- Upright wall between neighbouring columns of a two-row SFP cage. It shields the ports from each other and helps to hold the cage on the circuit board.
- Heights from the board, depths from the cage's mouth; mm.
- Roof: heights 25.2–25.45, slits 3.1 × 0.33 at depths 3, 26 and 52.
- Floor plate: up to height 0.25, back to depth 38.4, slits 3.1 long at depth 3 and 1.25 long at depths 10 and 34.
- Cage's rear wall: inner face at depth 60.85.
- Port plates on both sides at heights 9.2–9.45 and 16–16.25. Their tabs, 3 × 0.25, enter this wall at depths 7.5, 12.5, 23.5, 28.5, 39.5 and 44.5.
- Air between those plates must be able to cross sideways near depth 42.
- Board: 2 thick, plated holes of 1.0 at depths 10, 34, 47 and 57.8.
- Each latched module pulls outward with up to 90 N, half of it on this wall.
- 108,000 a year.

I make it one whole blade, floor to roof, so that no seam runs between neighbouring ports. It is blanked from 0.25 mm nickel silver in a progressive die and needs no bend.

Four pins go into the board's 1.0 mm holes. They are 1.15 mm wide with a 0.4 mm eye, so they give as they are pressed in and grip without solder. If all four neighbouring modules are pulled, 180 N on four pins is 180 / (4 × 0.75 × 0.25) = 240 MPa in shear beside the eyes.

Twelve slits, 3.1 × 0.33 mm, take the port plates' tabs. One plate's half share, 45 N on three tabs, bears at 240 MPa if they share evenly. A pull test should settle both.

Six windows near depth 42 let air cross between the columns. Three tabs in the roof and one in the floor keep the blade upright. Its rear edge stops 0.35 mm short of the cage's wall.

The model, in CadQuery:

```python
"""SFP partition. One whole blade, with tabs in floor and roof."""

import cadquery as cq

BOARD_T = 2
CAGE_T = 0.25
SPINE = 12
PIN_W = 1.15
H, DEEP, PLUG_AT, ROW = 8.95, 48.8, 38.4, 16
LOW = H + 2 * CAGE_T  # the band between the rows, through which air passes, runs from low to row
BAND, MIDDLE, TOP = ROW - LOW, (ROW + LOW) / 2, ROW + LOW
PINS = (10, 34, 47, DEEP + SPINE - 3)
DECK_TABS = {side: [y + 2.5 * side for y in (10, 26, 42)] for side in (-1, 1)}  # staggered, to pass those of the next port
PARTITION_TABS = (3, 26, 52)
TAB_L = 3
SLIT = CAGE_T + 0.08
WEB = 0.4

# Press-fit pin of an upright wall, in y and z
pin = (
    cq.Workplane("YZ")
    .polyline([(-PIN_W / 2, CAGE_T), (-PIN_W / 2, -1.5), (-0.25, -BOARD_T), (0.25, -BOARD_T), (PIN_W / 2, -1.5), (PIN_W / 2, CAGE_T)])
    .close()
    .extrude(CAGE_T / 2, both=True)
)
eye = cq.Workplane("YZ", origin=(0, 0, -0.8)).slot2D(1.3, 0.4, 90).extrude(CAGE_T, both=True)
pin = pin.cut(eye)  # the eye that lets the pin give

# Slits for the decks, and holes that let the air out of the band, in y and z
slits = (
    cq.Workplane("YZ")
    .pushPoints([(-y, z) for y in DECK_TABS[-1] + DECK_TABS[1] for z in (LOW - CAGE_T / 2, ROW + CAGE_T / 2)])
    .rect(TAB_L + 0.1, SLIT)
    .extrude(CAGE_T, both=True)
)
vents = (
    cq.Workplane("YZ", origin=(0, 6.5 - DEEP, MIDDLE))
    .rarray(4, BAND / 2 - WEB, 3, 2)
    .rect(4 - 2 * WEB, BAND / 2 - 2 * WEB)
    .extrude(CAGE_T, both=True)
)

back, top = 0.3 - DEEP - SPINE, TOP - CAGE_T
step = -PLUG_AT - 0.2
partition = (
    cq.Workplane("YZ")
    .polyline([(back, 0), (step, 0), (step, CAGE_T), (0, CAGE_T), (0, top), (back, top)])
    .close()
    .extrude(CAGE_T / 2, both=True)
)
for y in PINS:
    partition = partition.union(pin.translate((0, -y, 0)))
partition = partition.cut(slits).cut(vents)

tabs = (
    cq.Workplane("YZ")
    .pushPoints([(-PARTITION_TABS[0], CAGE_T)] + [(-y, top) for y in PARTITION_TABS])
    .rect(TAB_L, 2 * CAGE_T)
    .extrude(CAGE_T / 2, both=True)
)

result = partition.union(tabs)
```
